Three planet pins in a small gearbox are pressed into a turning carrier at one end. This part supports their other ends and keeps the planets in place.

Datum is the top of the carrier's three posts, on which the part sits. The posts lie between 40 and 64 mm diameter, midway between the pins. The pins are hardened, 8 mm h6, at 24 mm radius and 120 degrees apart, and stand 4 mm above the posts. Thrust washers 14 mm across, round each pin, run against the underside.

During assembly the fixed ring gear, 70.4 mm over its tooth tips, must slide over the part. The motor's sun gear, 26 mm across, must then pass through the middle. A fixed flange stands 6 mm above the datum.

Each pin carries 204 N at starting, midway between its two supports. The carrier turns at 695 rpm in oil. Yearly quantity is 1,500.

Half of each pin's load comes here: 102 N on 8 x 4 mm, or about 3 MPa. Plain S355 plate is ample, and a flat ring can be laser-cut.

It is 4 mm thick, so the pins end flush with it and 2 mm remains to the fixed flange. The outside is 64 mm, level with the posts, so the ring's teeth slide over it with 3.2 mm a side. The 30 mm bore lets the sun through with 2 mm a side. Between these two diameters the thrust washers, which reach from 17 to 31 mm radius, have full support.

A laser-cut hole isn't true enough for a press fit. The three holes are therefore cut small and reamed to 7.97 mm, 0.03 mm under the pins. That grip holds the cheek down on the posts without screws. Tumbling takes off the burrs, which would otherwise end up in the oil.

The part in FreeCAD (millimetres):

```python
"""Carrier cheek."""

import math
import FreeCAD as App
import Part
from FreeCAD import Vector

TIGHT = 0.03
MODULE = 1
RING_TEETH = 72
SUN_1 = 24
PLANETS = 3
PLANET_1 = (RING_TEETH - SUN_1) // 2
ORBIT_1 = MODULE * (SUN_1 + PLANET_1) / 2
PIN_D = 8
PIN_OUT = 4
PIN_HOLE = PIN_D - TIGHT
CARRIER_D = 64
CHEEK_BORE = 30


def polar(r, angle):
    return r * math.cos(math.radians(angle)), r * math.sin(math.radians(angle))


def spaced(count, first=0):
    return [first + 360 * i / count for i in range(count)]


ANGLES_1 = spaced(PLANETS)
PINS_1 = [polar(ORBIT_1, a) for a in ANGLES_1]

cheek = Part.makeCylinder(CARRIER_D / 2, PIN_OUT)
cheek = cheek.cut(Part.makeCylinder(CHEEK_BORE / 2, PIN_OUT))
for x, y in PINS_1:
    cheek = cheek.cut(Part.makeCylinder(PIN_HOLE / 2, PIN_OUT, Vector(x, y, 0)))

result = cheek
Part.show(result)
```
